Our drone stands on two arched skids, each bonded from an outer and an inner shell. This is the outer one, 400 a year.

Origin: middle of the crown's outer face at the fuselage seam. From there the crown slopes down at 42°. Two legs then drop to feet 149 mm further out and 366 mm lower, 242.5 mm fore and aft of the middle, where each enters a socket of 19.2 × 17.3 mm. The space inboard of the arch belongs to the payload.

In the crown a flat metal tongue, 90.5 × 13.5 mm, reaches 55 mm in from the seam, its axis 24.75 mm beneath the face. A latch bracket, 23 mm wide from 11 to 54.5 mm, is screwed into it at 15.5 and 50 mm (M3), and a thumb works the latch from outside. The inner shell meets this one 21 mm beneath the crown's face.

A hard touchdown puts 0.58 kN on each foot. Mud and rain.

Crown and both legs are one piece, so the touchdown load runs to the feet without a joint. A shape that curves in every direction suits moulding, and PA6-GF30 is tough enough to flex and stiff enough to stand on. It draws straight out of the crown's face.

The wall is 2.55 mm, about as thin as the melt will run down two long legs. They narrow to 18 mm fore and aft at the feet, to enter the sockets.

The latch lies in a pocket 36 mm wide at its floor and 15.3 mm deep, so a thumb reaches it and little stands proud. The floor is 2.7 mm thick and rests on the tongue; the M3 screws therefore clamp it against metal. At its full width and depth the pocket runs out through the crown's lower edge, so rain and mud leave down the slope. With a closed end at 56 mm, rain would stand there 9 mm deep, round the lower screw, and mud or ice under the latch could keep a thumb from opening it. A channel 6 mm wide from such an end would cut the edge just as deep, yet mud could reach it only through the 1.5 mm behind the bracket. Under the opening the floor still joins the two legs, with the inner shell beneath it and, up to 55 mm from the seam, the tongue.

Along the legs a lip 3 mm deep reaches inside the inner shell. Glued, it makes a lap that takes the shear between the halves, which a butt joint of thin edges would not.

The part in build123d (millimetres):

```python
"""Skid outer half. x runs down the slope of the crown, y fore and aft, z out of the crown's face."""

import math
from functools import cache
from build123d import *

SIDES = (1, -1)
UP, DOWN = 1, -1
CLEAR = {2.5: 2.9, 3: 3.4, 3.5: 3.9, 4: 4.5, 5: 5.5}  # clearance holes
SKID_WALLS = {UP: 2.55, DOWN: 2.4}
SEAT_WALL, SKID_SEAT = 2, 2.7  # of the hull and of a skid, where screws, latches and catches bear
DRAFT, BOND = 0.7, 0.1  # degrees; the gap of a glued joint
OVERRUN = 5  # skins run this far past their parting before they are trimmed
LAP = 3  # the lip of one half in the rebate of the other
BRACKET_SCREWS = (15.5, 50)
SKID_SLOPE = 42
SKID_PARTING = ((-100, -21), (110, -21), (184, -34), (224, -47), (258, -70), (294, -104), (420, -243.5))
SKID_ROWS = (
    (-30, -14, 69, -14, 0, -34.5, 10),
    (-30, 22, 69, 16, 0, -34.5, 10),
    (-20, 58, 70, 41, 0, -34.5, 10),
    (16, 86, 76, 56, 0, -34, 11),
    (76, 125, 93, 74, -2.5, -32.5, 10),
    (120, 160, 121, 105, -10, -35, 8),
    (154, 193, 154, 140, -16, -39.5, 5),
    (189, 220, 189, 177, -23.5, -47, 2.5),
    (220, 240, 220, 207, -34, -59, 2.5),
    (248, 250, 248, 226, -49, -77, 2.5),
    (280, 253, 280, 233, -77, -105, 2.5),
    (320, 252, 320, 233, -120, -146, 2.5),
    (366, 251.5, 366, 233.5, -171, -196, 2.5))
SKID_FOOT, SKID_LAP = 356, (10, 335, 74)  # from, to, and where it starts beside the crown
SKID_POCKET = (80, 18, -15.3, 4)  # length, half width and height of the floor, flare of its walls; it runs out through the crown's lower edge, to drain
TONGUE_W = 90.5
TONGUE_H = 13.5
TONGUE_OUT = 55
TONGUE_Z = SKID_POCKET[2] - SKID_SEAT - TONGUE_H / 2


def slope(angle):
    return math.tan(math.radians(angle))


def blend(rows, count):
    """Rows at even steps, on curves that pass through the given ones and never overshoot them."""
    steps = [max(abs(v - u) for u, v in zip(a, b)) for a, b in zip(rows, rows[1:])]
    rates = [[(v - u) / h for u, v in zip(a, b)] for a, b, h in zip(rows, rows[1:], steps)]
    slopes = [rates[0], *([2 * p * q / (p + q) if p * q > 0 else 0 for p, q in zip(a, b)] for a, b in zip(rates, rates[1:])), rates[-1]]
    out = []
    for i in range(count):
        s, k = i * sum(steps) / (count - 1), 0
        while k < len(steps) - 1 and s > steps[k]:
            s, k = s - steps[k], k + 1
        t, h = s / steps[k], steps[k]
        out.append([(1 + 2 * t) * (1 - t) ** 2 * a + t * (1 - t) ** 2 * h * p + t * t * (3 - 2 * t) * b + t * t * (t - 1) * h * q
                    for a, b, p, q in zip(rows[k], rows[k + 1], slopes[k], slopes[k + 1])])
    return out


def height(line, x):
    """The height of a parting line at x."""
    (x0, z0), (x1, z1) = next(pair for pair in zip(line, line[1:]) if x <= pair[1][0])
    return z0 + (z1 - z0) * (x - x0) / (x1 - x0)


def arch(row, parting, side, overrun):
    """The seven corners of a half section, from one edge of the parting over the crown to the other."""
    px, py, qx, qy, inset_1, z_1, inset_2, z_2, crown, _, lean = row
    flanks = []
    for edge, other, share in ((Vector(px, py), Vector(qx, qy), 1 + lean), (Vector(qx, qy), Vector(px, py), 1 - lean)):
        inward = (other - edge).normalized() * share
        rim = edge + Vector(0, 0, height(parting, edge.X))
        rise = max(side * (z_1 - rim.Z), 3)
        first = rim + inward * inset_1 + Vector(0, 0, side * rise)
        flanks.append([rim + (rim - first) * (overrun / rise), first, edge + inward * inset_2 + Vector(0, 0, z_2)])
    middle = (flanks[0][2] + flanks[1][2]) / 2
    return [*flanks[0], Vector(middle.X, middle.Y, crown), *flanks[1][::-1]]


def inset(corners, before, after, wall):
    """A section moved inward so that the wall is even, however steeply the skin tapers."""
    normal = (corners[3] - corners[0]).cross(corners[-1] - corners[0]).normalized()
    moves = []
    for j, (a, b) in enumerate(zip(corners, corners[1:])):
        inward = normal.cross(a - b).normalized()
        facing = (b - a).cross(after[j] + after[j + 1] - before[j] - before[j + 1]).normalized()
        moves.append((inward, wall / max(abs(facing.dot(inward)), 0.4)))
    out = []
    for corner, (m, d), (n, e) in zip(corners, [moves[0], *moves], [*moves, moves[-1]]):
        way = (m + n).normalized()
        out.append(corner - way * ((d + e) / 2 / way.dot(m)))
    return out


def eased(corners, eases):
    """A face under one smooth curve that follows the corners and rounds each over its ease."""
    poles = [corners[0]]
    for before, corner, after, ease in zip(corners, corners[1:], corners[2:], eases):
        back, on = ((p - corner) * min(ease / (p - corner).length, 0.42) for p in (before, after))
        poles += [corner + back, corner + back * 0.45, corner + on * 0.45, corner + on]
    poles.append(corners[-1])
    spans = len(poles) - 3
    curve = Edge.make_bspline(poles, [0, 0, 0, *range(spans + 1), spans, spans, spans], 3)
    return Face(Wire([curve, Edge.make_line(poles[-1], poles[0])]))


def skin(rows, parting, side, wall, count, overrun=OVERRUN, crease=1):
    """The half of a flowing body that lies on one side of its parting; with wall, the room inside it."""
    rows = blend(rows, count)
    arches = [arch(row, parting, side, overrun) for row in rows]
    if wall:
        arches = [inset(corners, arches[max(k - 1, 0)], arches[min(k + 1, count - 1)], wall) for k, corners in enumerate(arches)]
    with BuildPart() as body:
        loft([eased(corners, [row[9] * k for k in (1, crease, 1, crease, 1)]) for corners, row in zip(arches, rows)], clean=False)
    return body.part


def beyond(parting, side):
    """All that lies on the far side of a parting."""
    floor = parting[0][1] - 500 * side
    with BuildPart() as block:
        with BuildSketch(Plane.XZ):
            Polygon(*[*parting, (parting[-1][0], floor), (parting[0][0], floor)][::-side], align=None)
        extrude(amount=600, both=True)
    return block.part


def end_plane(at, heading, side, draft=DRAFT):
    """The drafted plane that ends a half shell at a point; its normal points back into the shell, along heading."""
    way = Vector(1, 0, 0).rotate(Axis.Z, heading) - Vector(0, 0, side * slope(draft))
    return Plane(origin=at, z_dir=way)


def slab(z, x0, x1, y0, y1, radius):
    """A level rectangle with round corners, to loft through."""
    with BuildSketch(Plane.XY.offset(z)) as outline:
        with Locations(((x0 + x1) / 2, (y0 + y1) / 2)):
            RectangleRounded(x1 - x0, y1 - y0, radius) if radius else Rectangle(x1 - x0, y1 - y0)
    return outline.sketch.face()


def patch(corners, radius):
    """A flat polygon in space with round corners, to loft through."""
    outline = Face(Wire.make_polygon(corners))
    return outline.fillet_2d(radius, outline.vertices()) if radius else outline


def tapered(faces):
    """A body with straight flanks from face to face."""
    with BuildPart() as body:
        loft(faces, ruled=True)
    return body.part


def frustum(x0, x1, y0, y1, z0, z1, flare, radius=0):
    """A block whose outline at z0 is given, and which is wider by flare on every side at z1."""
    return tapered([slab(z0, x0, x1, y0, y1, radius), slab(z1, x0 - flare, x1 + flare, y0 - flare, y1 + flare, radius and radius + flare)])


def turned(outline):
    """A body of revolution about z, from its (radius, z) outline."""
    with BuildPart() as body:
        with BuildSketch(Plane.XZ):
            with BuildLine():
                Polyline(*outline, close=True)
            make_face()
        revolve()
    return body.part


def peg(at, way, diameter, length, flare=0):
    """A round pin, or the hole for one, from a point along a direction."""
    outline = [(0, 0), (diameter / 2, 0), (diameter / 2 + flare, length), (0, length)]
    return turned(outline).moved(Plane(origin=at, z_dir=way).location)


def seam_strip(rows, parting, edge, section, over=0):
    """A strip along the first or second edge of a skin's rows. Its section is given inward from the skin and up from the parting; over lengthens it."""
    here, across = ([Vector(*row[k:k + 2]) for row in rows] for k in (2 * edge, 2 - 2 * edge))
    sections = []
    for k, at in enumerate(here):
        along = (here[min(k + 1, len(here) - 1)] - here[max(k - 1, 0)]).normalized()
        inward = (across[k] - at - along * along.dot(across[k] - at)).normalized()
        at += along * over * ((k == len(here) - 1) - (k == 0))
        sections.append([at + inward * n + Vector(0, 0, height(parting, (at + inward * n).X) + z) for n, z in section])
    rails = [Edge.make_spline(list(points), parameters=list(range(len(points)))) for points in zip(*sections)]
    flanks = [Face.make_surface_from_curves(a, b) for a, b in zip(rails, rails[1:] + rails[:1])]
    return Solid(Shell([*flanks, patch(sections[0], 0), patch(sections[-1], 0)]))


def lap_joint(runs, parting, wall, side):
    """The lips under an upper half, or the rebates in a lower one, on both sides of the middle; glue fills the gap between them."""
    middle = wall / 2
    lip = ((middle + BOND / 2, 1), (middle + BOND / 2 + 0.1, -LAP), (wall - 0.15, -LAP), (wall - 0.15, 1))
    rebate = ((middle - BOND / 2 - 0.15, 6), (middle - BOND / 2 + 0.1, -LAP - 0.3), (wall + 1.5, -LAP - 0.3), (wall + 1.7, 6))
    strips = [seam_strip(rows, parting, edge, *((lip, 0) if side == UP else (rebate, 0.25))) for edge, rows in enumerate(runs)]
    return [*strips, *(strip.mirror(Plane.XZ) for strip in strips)]


def thickened(wall, seat=SEAT_WALL):
    return seat if wall > 0 else wall


def skid_rows(side):
    rows = []
    for *edges, outer, inner, bevel in SKID_ROWS:
        face, inward = (outer, 2.5) if side == UP else (inner, bevel)
        rows.append((*edges, 0.4, face - side * 5, inward + 1, face - side * 0.2, face, 4, 0))
    return rows


def skid_lap(side):
    (start, end, crown), rows = SKID_LAP, blend(skid_rows(DOWN), 36)
    return lap_joint([[row for row in rows if start < row[k] < end and row[k + 1] > crown] for k in (0, 2)], SKID_PARTING, SKID_WALLS[DOWN], side)


def skid_lugs(side):
    return skid_lap(UP) if side == UP else []


@cache
def skid_form(side, wall):
    """The outer or inner half of a skid arch as a solid; with wall, the room inside it."""
    length, half, floor, flare = SKID_POCKET
    foot = Vector(SKID_FOOT, 0, height(SKID_PARTING, SKID_FOOT))
    with BuildPart() as body:
        add(skin(skid_rows(side), SKID_PARTING, side, wall, 36))
        split(bisect_by=end_plane((wall, 0, SKID_PARTING[0][1]), 0, side))
        split(bisect_by=end_plane(foot, 180, side, DRAFT if side == UP else 90 - SKID_SLOPE).offset(wall))
        split(bisect_by=Plane.XZ, keep=Keep.BOTTOM)
        add(body.part.mirror(Plane.XZ), clean=False)
        if side == UP:
            add(frustum(-20, length + wall, -half - wall, half + wall, floor - thickened(wall, SKID_SEAT), 4, flare, 5 + wall), mode=Mode.SUBTRACT, clean=False)
        if wall:
            # The tongue passes the end wall and lies on two lands in the inner half
            seat = TONGUE_Z + side * TONGUE_H / 2
            if side == DOWN:
                for k in SIDES:
                    add(frustum(1, TONGUE_OUT - 6, k * 30 - 8, k * 30 + 8, seat, seat - 4, 0.3), mode=Mode.SUBTRACT, clean=False)
            add(frustum(-5, 4, -TONGUE_W / 2 - BOND, TONGUE_W / 2 + BOND, seat, seat - side * 14, 0.2), clean=False)
            if side == DOWN:
                add(skid_lap(DOWN), clean=False)
    return body.part


@cache
def skid_openings(side):
    return [peg((x, 0, SKID_POCKET[2] + 1), (0, 0, -1), CLEAR[3], 5) for x in BRACKET_SCREWS] if side == UP else []


outer = skid_form(UP, 0)
room = skid_form(UP, SKID_WALLS[UP])
openings = skid_openings(UP)
parting = SKID_PARTING
side = UP
lugs = skid_lugs(UP)

with BuildPart() as shell:
    add(outer)
    add(beyond(parting, side), mode=Mode.SUBTRACT, clean=False)
    add(room, mode=Mode.SUBTRACT, clean=False)
    if lugs:
        add(lugs, clean=False)
    if openings:
        add(openings, mode=Mode.SUBTRACT, clean=False)

result = shell.part
```
